Four buoyancy blocks fill the bottom of a battery section, two in a row on each side of a weight that must fall free in an emergency. One shape for all four places, please: that makes 48 a year.

Seen across the hull, outboard and down from its axis:
- belly skin: 260.5 mm inside radius; the blocks are carried by it
- falling weight: out to 50 mm, from 180 to 260 mm down
- fixed trim weight: 60 to 120 mm out, its screw heads 170 mm down
- a cable 140 mm out, its underside 171 mm down
- battery hangers: underside 130 mm down, outer face 210 mm out
- battery tray screws, through the hangers: tips 170 mm out, 132 mm down, one over each block
- edge rail: underside 30 mm down

Each row has 362 mm of length. Depth 300 m.

The section is a staircase under its neighbours. It starts 56 mm out, which leaves the falling weight 6 mm to drop past. Its top lies 178.5 mm down beneath the trim weight and the cable, so the screw heads have 8.5 mm and the cable 7.5 mm. It steps up to 134 mm under the hangers, and outside them it climbs to 32 mm, just below the rail. The tray screws set the step under the hangers: at 132 mm a tip would touch each block. The 134 mm gives the tips 2 mm and costs about 0.02 litres.

That outline stays the same over 170 mm of length. A block turned end for end therefore fits the other side, and one routed shape serves all four places. Two in a row take 340 of the 362 mm.

The material is closed-cell foam of 250 kg/m³, rated for 300 m. Each block holds about 2 litres and lifts 1.6 kg net. The outer face has a radius of 260.45 mm and is glued to the belly, so the foam comes off with it and lays the weights bare.

The part in CadQuery (millimetres):

```python
"""Keel side foam. Lies under a trim weight, and beside the drop weight.

Drawn upside down: X runs outboard and Y down from the hull's axis, and Z along it.
"""

import cadquery as cq

R = 266.5
WALL = 6
INSIDE = R - WALL
SEAT = INSIDE - 0.05  # frames, rails and foam under the shells
LOWER_HIGH = 30
TRAY_Z = -125
HANGER_T = 5
HANGER_IN = 205
KEEL_Z = TRAY_Z - HANGER_T
DROP = (320, 100, 80)
KEEL_FOAM = 170
KEEL_WAY = (140, -150)

side = cq.Workplane("XY", origin=(DROP[1] / 2 + 6, LOWER_HIGH + 2, 0)).box(R, R, KEEL_FOAM, centered=False)

tray = (
    cq.Workplane("XY")
    .rect(2 * (HANGER_IN + HANGER_T + 1), 2 * (4 - KEEL_Z))  # the tray screws' tips come 2 mm through the hangers
    .extrude(KEEL_FOAM)
    .edges("|Z")
    .fillet(12)
)

keel_way = (
    cq.Workplane("XY")
    .rect(2 * (KEEL_WAY[0] + 13.5), 2 * (28.5 - KEEL_WAY[1]))
    .extrude(KEEL_FOAM)
    .edges("|Z")
    .fillet(12)
)

foam = (
    cq.Workplane("XY")
    .circle(SEAT)
    .extrude(KEEL_FOAM)
    .intersect(side)
    .cut(tray)
    .cut(keel_way)
)

result = foam
```
